The rotating top of a drone's outrunner motor joins magnet ring, shaft and propeller. Heights are above the motor's foot, in mm.

- Shaft: ground seat 15.54 across, for a press fit, under a head 17 across whose underside is at 32 and top at 33.9.
- Upper bearing: inner ring 19.2 outside, top face at 24; the part clamps on it.
- Coils: tops at 26, standing still.
- Magnet ring: bore 85.6, outside 88.2, top at 29.
- Propeller: hub 35 across, seated at 34; four M3 screws on a 23 circle, reaching down to 28.
- Fixed pod wall: 97 across, up to 29.5.
- Loads: 92 N lift, 3.5 N m, 3300 rpm. The air gap at the magnets is only 0.3.
- Cooling air must pass through; rain will too.

720 a year.

Concentricity matters most: with a 0.3 mm air gap, the magnet ring has to run true to the shaft. So the bell is turned from 6061, with a 15.5 mm reamed bore and an 85.54 mm spigot that centres the ring.

Lift pulls the bell up against the shaft's head, which sits in a 17.2 mm recess. Below, an 18.5 mm boss reaches down to the bearing's inner ring without touching the outer one. The underside lies at 27 mm, 1 mm over the coils. That leaves 7 mm of hub for the propeller's threads.

Mainly torque passes through the web. Six spokes, 7 mm wide, share 3.5 N m, about 14 N each at the rim, or some 5 MPa at their roots. The rest is milled away as windows for air. The top slopes from the hub at 34 mm to the rim at 31 mm. The rim is 92 mm across, and runs clear of the pod's wall.

CAD program (build123d, mm):

```python
"""Bell."""

import math
from build123d import *

LEAD_IN = 0.4


def polar(radius, count, start=0):
    return [(radius * math.cos(math.radians(start + 360 * k / count)), radius * math.sin(math.radians(start + 360 * k / count))) for k in range(count)]


BELL_TOP = 34
FOOT_H = 9
STATOR_D = 81
STATOR_H = 15
BASE_H = FOOT_H + STATOR_H
ROTOR_D = 92
ROTOR_Z = (FOOT_H, 29)
AIR_GAP = 0.3
MAGNET = (2, 5)
RING_BORE = STATOR_D + 2 * (AIR_GAP + MAGNET[0])
BELL_UNDER, BELL_RIM, BELL_HUB, BELL_BOSS = 27, 31, 38, 18.5
SPOKES, SPOKE_W, BELL_WINDOW, BELL_CORNER = 6, 7, (20, 41.5), 3.2
SHAFT_HEAD = 17
SHAFT_HEAD_T = 2
BELL_BORE = 15.5
PROP_HOLES = polar(11.5, 4, 45)


def half_section(points):
    """A turned piece's section, from radius and height."""
    return Face(Wire.make_polygon([(r, 0, z) for r, z in points]))


def spoked(inner, outer, count, width, corner, start=0):
    """The windows between a wheel's spokes."""
    with BuildSketch() as windows:
        Circle(outer)
        Circle(inner, mode=Mode.SUBTRACT)
        with PolarLocations((inner + outer) / 2, count, start):
            Rectangle(outer, width, mode=Mode.SUBTRACT)
        if corner:
            fillet(windows.vertices(), corner)
    return windows.sketch


BELL_SPIGOT = RING_BORE - 0.06
BELL_BELOW = [(BELL_BOSS / 2, BASE_H), (BELL_BOSS / 2, BELL_UNDER), (BELL_SPIGOT / 2 - 0.3, BELL_UNDER), (BELL_SPIGOT / 2, BELL_UNDER + 0.3), (BELL_SPIGOT / 2, ROTOR_Z[1]), (ROTOR_D / 2, ROTOR_Z[1])]
BELL_ABOVE = [(ROTOR_D / 2, BELL_RIM - LEAD_IN), (ROTOR_D / 2 - LEAD_IN, BELL_RIM), (BELL_WINDOW[1], BELL_RIM), (BELL_HUB / 2, BELL_TOP)]
BELL_INSIDE = [((SHAFT_HEAD + 0.2) / 2, BELL_TOP), ((SHAFT_HEAD + 0.2) / 2, BELL_TOP - SHAFT_HEAD_T), (BELL_BORE / 2 + 0.3, BELL_TOP - SHAFT_HEAD_T), (BELL_BORE / 2, BELL_TOP - SHAFT_HEAD_T - 0.3), (BELL_BORE / 2, BASE_H)]


def bell_windows(less=0, corner=BELL_CORNER):
    return spoked(BELL_WINDOW[0] + less, BELL_WINDOW[1] - less, SPOKES, SPOKE_W + 2 * less, corner)


with BuildPart() as bell:
    revolve(half_section([*BELL_BELOW, *BELL_ABOVE, *BELL_INSIDE]), Axis.Z)
    extrude(bell_windows(), BELL_TOP, dir=(0, 0, 1), mode=Mode.SUBTRACT)
    with Locations(*[(x, y, BELL_TOP) for x, y in PROP_HOLES]):
        Hole(3 / 2)

result = bell.part
```
